- Stiffens the bent steel stand on which a wire feeder rides above a robot's elbow.
- Stand: 5 mm S235 plate, an upright wall with a level shelf 120 mm deep. Inside bend radius 5 mm. Datum is the inner corner where wall and shelf would meet.
- Two per stand, under the shelf, 136 mm apart. They are welded on before painting.
- Below the shelf, the wall's inner side lies flat on the arm's casting, whose top edge is 44.5 mm under the shelf.
- Feeder: about 10 kg, centred some 55 mm from the wall. With the arm's accelerations, allow 200 N.
- Volume: 600 a year.

The load bends the shelf at its root by 200 × 0.055 = 11 N m. The 5 mm plate could bear that, but it would nod each time the arm stops. A triangular web at two places shortens the free shelf from 120 to 80 mm along those lines.

Each gusset reaches 40 mm out under the shelf and 40 mm down the wall, which stays 4.5 mm above the casting. It needs that much: a weld bead round the foot stands some 3 mm proud, and the casting's top edge is left raw and can lie 1 mm off. A leg of 44 mm would stay only 0.5 mm above it, and the stand might not seat. The gusset is laser cut from the same 5 mm S235 as the stand, so it needs no other stock and welds evenly.

The inner corner is cut off by 6 × 6 mm. Otherwise it would ride on the stand's 5 mm bend and hold both edges off the plate. The two outer tips end in 4 mm blunt edges, since sharp points would burn away in the weld. The part is flat and has no hand, so one shape fits both places. Its legs are equal, so it also fits either way round. A leg of 46 mm under the shelf would leave only 74 mm of it free, but a gusset welded on with its legs swapped would then reach 1.5 mm into the casting.

CAD program (CadQuery, mm):

```python
"""Stand gusset. The inner corner of wall and shelf lies at y = 54, z = -19; the shelf runs toward -y, the wall toward -z, and x is the thickness."""

import cadquery as cq

FEEDER_AT = (-89, 12, 264)

SIDE_OUTER = 66
STAND_SHEET, STAND_DROP = 5, 14
STAND_FACE = SIDE_OUTER - FEEDER_AT[1]
GUSSET = (40, 40)  # legs along shelf and wall: equal, so that it fits either way round


def make_stand_gusset():
    y, z = STAND_FACE, -STAND_DROP - STAND_SHEET
    return (
        cq.Workplane("YZ")
        .polyline([
            (y - 6, z),
            (y - GUSSET[0], z),
            (y - GUSSET[0], z - 4),
            (y - 4, z - GUSSET[1]),
            (y, z - GUSSET[1]),
            (y, z - 6),
        ])
        .close()
        .extrude(STAND_SHEET)
    )


result = make_stand_gusset()
```
